- Housing of a three-port rotary valve that connects a syringe with two tubes; 1,000 a year.
- Datum: centre of its rear face, which beds on a metal plate; depths run forward.
- Plug: PTFE cone, 10° a side, 7 mm across at depth 13.5 and smaller forward; nose at 16.8. It may sink 1.4 mm with wear. Ports must meet it 120° apart, at depth 13.5.
- Syringe: 1/4-28 stud from straight below. Tubes: 1/4-28 flat-bottom fittings, each leaning 30° from upright. Passages 1.6 mm.
- From behind: a retainer, M14 x 1, to depth 5.5; in it a 10.5 mm driver, to 7.3.
- The plate has M3 threads 11 mm left and right of the axis, for screws 25 long.
- A carriage rises to 19 mm below the axis.
- Loads: 6.8 bar; 132 N upward from the syringe.
- Water, buffers, dilute acids and alkalis. A leak must show, and must not reach the motor behind.

The seat must be harder than the PTFE plug and stand the liquids, so I take PPSU rod and turn it to 28 mm across and 20.5 long. That stays 5 mm clear of the carriage.

The tubes lean only 30°, but must reach the plug at 60° from upright. Offsetting each port's axis by 3.5 × sin 30° = 1.75 mm does that. The flat port floors lie 6 mm out, which leaves 2 mm of wall to the seat at the thinnest place.

The seat runs on to depth 18.5, so the plug can sink as it wears. A 1 mm weep hole vents the room at its nose, where trapped liquid would lift it. A 2.5 mm drain at the lowest point of the rear chamber lets a seep drip out below, in sight.

The ports are drilled and tapped on an indexer, and the seat is finished last, which takes off the burrs that would cut the plug.

CAD program (build123d, mm):

```python
"""Valve body."""

from math import dist, radians, sin, tan
from build123d import *

UNF = 6.35
THREADS = {2.5: (0.45, 2.05), 3: (0.5, 2.5), UNF: (25.4 / 28, 5.5), 14: (1, 13)}
LEAD_IN = 0.3
EDGE_BREAK = 0.2
DRILL_POINT = 140
WEB = 12.5
SYRINGE_DEPTH = 26
VALVE_D = 28
VALVE_L = 20.5
VALVE_EDGE_R = 0.8
VALVE_SCREWS = [(-11, 0), (11, 0)]
VALVE_SCREW_HOLE = 3.2
PORT_PLANE, PORT_LEAN, PORT_FLOOR, PORT_PLAIN, PASSAGE_D = SYRINGE_DEPTH - WEB, 30, 6, 1.4, 1.6
PLUG_D = 7
PLUG_TAPER = 10
BORE_END = 18.5
WEEP_D, WEEP_LEAN, WEEP_Z = 1, 240, 17.9  # vents the room at the plug's nose, where a seep would lift it
DRAIN_D, DRAIN_LEAN, DRAIN_Z = 2.5, 180, 7.5  # a seep past the cone's large end drips out of the chamber's lowest point, where it is seen
STATION = 120
PORT_OFFSET = PLUG_D / 2 * sin(radians(STATION / 2 - PORT_LEAN))  # brings the ports to the plug 120 degrees apart
PORTS = [(180, 0), (-PORT_LEAN, -PORT_OFFSET), (PORT_LEAN, PORT_OFFSET)]  # syringe, inlet, outlet: lean and offset
RETAINER_THREAD, CHAMBER_TAP, CHAMBER_L = 14, 7, 8.8


def port(lean, offset, out=0):
    """A place on a port's axis, in the valve's coordinates, with its own z pointing outward."""
    return Pos(0, 0, PORT_PLANE) * Rot(0, 0, -lean) * Pos(offset, out, 0) * Rot(-90, 0, 0)


def broken(points):
    """An outline's corners; a corner (r, z, c) is chamfered by c."""
    out = []
    for before, corner, after in zip(points[-1:] + points, points, points[1:] + points[:1]):
        at = corner[:2]
        towards = (before[:2], after[:2]) if len(corner) > 2 else ()
        out += [tuple(a + (b - a) * corner[2] / dist(at, to) for a, b in zip(at, to)) for to in towards] or [at]
    return out


def half_section(points):
    """The sketch that a turned piece is revolved from."""
    with BuildSketch(Plane.XZ) as section:
        with BuildLine():
            Polyline(*broken(points), close=True)
        make_face()
    return section.sketch


def turned(points):
    with BuildPart() as body:
        revolve(half_section(points), Axis.Z)
    return body.part


def point_length(d, angle=DRILL_POINT):
    return d / 2 / tan(radians(angle / 2))


def bore(d, depth, lead=LEAD_IN, pointed=False):
    """A hole that goes down from z = 0, with a lead-in."""
    mouth = [(d / 2 + lead, 0), (d / 2, -lead)] if lead else [(d / 2, 0)]
    return turned([(0, 0), *mouth, (d / 2, -depth), (0, -depth - pointed * point_length(d))])


def plug_r(z):
    return PLUG_D / 2 - (z - PORT_PLANE) * tan(radians(PLUG_TAPER))


CHAMBER_R = THREADS[RETAINER_THREAD][1] / 2
VALVE_OUTSIDE = [(VALVE_D / 2, 0, LEAD_IN), (VALVE_D / 2, VALVE_L), (0, VALVE_L)]
VALVE_SEAT = [(0, BORE_END), (plug_r(BORE_END), BORE_END), (plug_r(CHAMBER_L), CHAMBER_L, LEAD_IN), (CHAMBER_R, CHAMBER_L)]
VALVE_THREAD = [(CHAMBER_R, CHAMBER_TAP), (RETAINER_THREAD / 2, CHAMBER_TAP), (RETAINER_THREAD / 2, 0, EDGE_BREAK)]
VENTS = [(Pos(0, 0, z - PORT_PLANE) * port(lean, 0, VALVE_D / 2), d, VALVE_D / 2 - inner + 0.5)  # weep and drain: mouth, diameter, depth
         for d, lean, z, inner in ((WEEP_D, WEEP_LEAN, WEEP_Z, plug_r(WEEP_Z)), (DRAIN_D, DRAIN_LEAN, DRAIN_Z, CHAMBER_R))]
PORT_MOUTH = VALVE_D / 2 - 0.3
PORT = [(0, 0), (PASSAGE_D / 2, 0), (PASSAGE_D / 2, PORT_FLOOR), (THREADS[UNF][1] / 2, PORT_FLOOR), (THREADS[UNF][1] / 2, PORT_FLOOR + PORT_PLAIN),
        (UNF / 2, PORT_FLOOR + PORT_PLAIN), (UNF / 2, PORT_MOUTH), (UNF / 2 + 1, PORT_MOUTH + 1), (0, PORT_MOUTH + 1)]

with BuildPart() as body:
    revolve(half_section(VALVE_OUTSIDE + VALVE_SEAT + VALVE_THREAD), Axis.Z)
    fillet(body.faces().sort_by(Axis.Z)[-1].edges(), VALVE_EDGE_R)
    with Locations(*[port(*at) for at in PORTS]):  # 1/4-28 UNF, flat bottom
        add(turned(PORT), mode=Mode.SUBTRACT)
    with Locations(*VALVE_SCREWS):
        Hole(VALVE_SCREW_HOLE / 2)
    for mouth_at, d, depth in VENTS:
        add(mouth_at * bore(d, depth, 0), mode=Mode.SUBTRACT)

result = body.part
```
